A robot's wheel well is open to the rim of its bottom plate, so that the wheel can come out sideways. An infrared sensor must still look at the floor from above that well. Design what carries it, removable with a small key.

Datum: the centre of the skirt's arc, on the plate's top face, 21 above the floor. Angles count from the sensor's radius.
- Sensor: centre at radius 275; M3 screws 19 to each side; it looks down through an opening 28 × 10, and needs at least 20 to the floor.
- Plate: solid from about 6° on, to a rim of radius 279. M3 threads at radius 272, at 9° and 13.5°.
- Wheel: inside radius 265. Skirt: inner face at radius 286.

The sensor weighs 4 g; expect vibration and the odd hand. Two of the four places are mirror images of the other two. 20 a year.

The free lane between wheel and skirt is a ring 21 mm wide, so the bracket is a curved strip: 16 wide along radius 275, with round ends. It leaves 2 mm to the wheel and 3 to the skirt. A straight bar of that length and width would take up the whole lane.

It is laser-cut from 3 mm 5052 aluminium and stays flat. Lying on the plate, it puts the sensor 24 above the floor, beyond its minimum of 20. Being flat, it can be turned over to serve the other hand, so one part fills all four places.

The sensor's two screws go into M3 threads in the strip itself, beside a window of 28 × 10. Two clearance holes of 3.4 hold it to the plate. Two screws are enough for a load of grams, and they keep it from turning into the wheel.

CAD program (build123d, mm):

```python
"""Sensor bracket. Reaches from the bottom plate over a wheel's well. Turned over, it serves the other hand."""

import math
from build123d import *

def pair(apart, x=0, y=0):
    return [(x - apart / 2, y), (x + apart / 2, y)]


def sin(degrees):
    return math.sin(math.radians(degrees))


def cos(degrees):
    return math.cos(math.radians(degrees))


CLEAR = {3: 3.4, 4: 4.5, 5: 5.5, 6: 6.6}  # ISO 273 medium
CORNER_R = 275
GROUND_WINDOW = (28, 10)
GROUND_SCREWS = pair(38)
SENSOR_BRACKET_WIDE, SENSOR_BRACKET_ARC, SENSOR_BRACKET_R = 16, (86, 104), 272  # about the centre of the skirt's arc
SENSOR_BRACKET_SCREWS = [(SENSOR_BRACKET_R * cos(turn), SENSOR_BRACKET_R * sin(turn)) for turn in (99, 103.5)]
SHEET_T = 3


def holes(points, d):
    with Locations(*points):
        Hole(d / 2)


SENSOR_BRACKET_TAPS = [(x, y + CORNER_R) for x, y in GROUND_SCREWS]

with BuildPart() as bracket:
    with BuildSketch():
        SlotArc(Edge.make_circle(CORNER_R, start_angle=SENSOR_BRACKET_ARC[0], end_angle=SENSOR_BRACKET_ARC[1]), SENSOR_BRACKET_WIDE)
        with Locations((0, CORNER_R)):
            RectangleRounded(*GROUND_WINDOW, 2, mode=Mode.SUBTRACT)
    extrude(amount=SHEET_T)
    holes(SENSOR_BRACKET_SCREWS, CLEAR[3])
    holes(SENSOR_BRACKET_TAPS, 3)

result = bracket.part
```
